- Carries the outlet end of a quartz furnace tube by its clamp ring, also while the end flange is off for loading.
- Datum: the tube's axis, at the clamp ring's rear face; heights from the axis.
- Behind that face the ring has a neck 90 mm in diameter and 5 mm long. Tube and ring are lowered in from above.
- Six M5 screws on a 110 mm circle join ring and flange. The lowest two, 27.5 mm either side and 47.6 mm down, also pass through this part.
- Two uprights, 16 mm square, stand 3 mm behind the ring's face, 70 mm either side. Each has M5 threads 35 and 70 mm down.
- The tube's height must be adjustable by 5 mm up and down.
- Load: 100 N downward.
- The hot furnace collar is about 85 mm behind the datum.
- 40 a year.

The tube must stay put when its flange comes off, so the ring rests in a notch and doesn't rely on the flange's screws.

- **Notch:** cut to a 90.4 mm circle, 0.2 mm a side round the neck. The plate ends 10 mm below the axis, so the notch is widest at its mouth and the ring drops in from above.
- **Height setting:** four upright slots, 16 x 5.5 mm, let the M5 screws travel 5.5 mm each way.
- **Thickness:** 3 mm fills the space between ring and uprights, and fits within the 5 mm neck.
- **Strength:** under the notch 44.8 mm of plate remain. As a beam between the uprights it carries 100 x 140 / 4 = 3500 N mm, or 3.5 MPa.
- **Flange screws:** two 5.5 mm holes, each with 7 mm of steel left toward the notch.
- **Process:** DC01, cut by laser, with both sides folded back 28 mm outside the uprights, then powder coated.

CAD program (build123d, mm):

```python
"""Outlet saddle. It carries the clamp ring, and with it the tube, also while the flange is off for loading."""

from math import cos, radians, sin
from build123d import *

ADD, CUT = Mode.ADD, Mode.SUBTRACT


def pm(size, middle=0):
    return middle - size, middle + size


def grid(xs, ys):
    return [(x, y) for x in xs for y in ys]


def polar(radius, angle):
    return radius * cos(radians(angle)), radius * sin(radians(angle))


def ring(circle, count, start=0):
    return [polar(circle / 2, start + 360 * k / count) for k in range(count)]


PLATE = 3
CLEAR = {3: 3.4, 4: 4.5, 5: 5.5, 6: 6.6}
CLAMP_NECK = 90
FLANGE_SCREWS = ring(110, 6)
LOWER_FLANGE_SCREWS = FLANGE_SCREWS[4:]
ROD_Y = 70
UPRIGHT_TAPS = (-35, -70)
SADDLE_W = 176
SADDLE_D = 28
SADDLE_SLOT = 16
SADDLE_ENDS = (-90, -10)
SADDLE_SCREWS = grid(pm(ROD_Y), UPRIGHT_TAPS)
PLANES = {"X": Plane.YZ, "Y": Plane.XZ, "Z": Plane.XY}
MIDDLE = [(0, 0)]


def plane_of(axis):
    return PLANES[axis] if isinstance(axis, str) else Plane(axis)


def outline(corners):
    """A polygon; a third number rounds that corner, or chamfers it if negative."""
    with BuildSketch() as sketch:
        Polygon(*[corner[:2] for corner in corners], align=None)
        for x, y, size in (corner for corner in corners if len(corner) == 3):
            (fillet if size > 0 else chamfer)(sketch.vertices().sort_by_distance((x, y, 0))[0], abs(size))
    return sketch.sketch


def pad(sketch, start, end, axis="Z", mode=ADD):
    plane = plane_of(axis)
    low = -max(start, end) if plane is PLANES["Y"] else min(start, end)
    extrude(plane.offset(low) * sketch, abs(end - start), dir=plane.z_dir, mode=mode)


def prism(corners, start, end, axis="Z", mode=ADD):
    pad(outline(corners), start, end, axis, mode)


def disc(d, start, end, spots=MIDDLE, axis="Z", mode=ADD):
    with BuildSketch() as sketch:
        with Locations(*spots):
            Circle(d / 2)
    pad(sketch.sketch, start, end, axis, mode)


def holes(d, start, end, spots=MIDDLE, axis="Z"):
    disc(d, start, end, spots, axis, CUT)


def slots(length, width, start, end, spots=MIDDLE, axis="Z", turn=0):
    with BuildSketch() as sketch:
        with Locations(*spots):
            SlotOverall(length, width, rotation=turn)
    pad(sketch.sketch, start, end, axis, CUT)


def folded(line, t, start, end, axis="Z"):
    """Sheet folded along a line, with the metal on its left and an inside radius of one thickness."""
    points = [Vector(*point) for point in line]
    ways = [(b - a).normalized() for a, b in zip(points, points[1:])]
    lefts = [Vector(-way.Y, way.X) for way in ways]
    near, far = [], []
    for point, before, after in zip(points, lefts[:1] + lefts, lefts + lefts[-1:]):
        across, turn = point + (before + after) * (t / (1 + before.dot(after))), before.cross(after).Z
        radii = ((), ()) if abs(turn) < 1e-9 else ((2 * t,), (t,)) if turn > 0 else ((t,), (2 * t,))
        near.append((point.X, point.Y, *radii[0]))
        far.append((across.X, across.Y, *radii[1]))
    prism(near + far[::-1], start, end, axis)


half = SADDLE_W / 2
with BuildPart() as saddle:
    folded([(-SADDLE_D, -half), (0, -half), (0, half), (-SADDLE_D, half)], PLATE, *SADDLE_ENDS)
    holes(CLAMP_NECK + 0.4, -PLATE, 0, axis="X")
    holes(CLEAR[5], -PLATE, 0, LOWER_FLANGE_SCREWS, "X")
    slots(SADDLE_SLOT, CLEAR[5], -PLATE, 0, SADDLE_SCREWS, "X", 90)

result = saddle.part
```
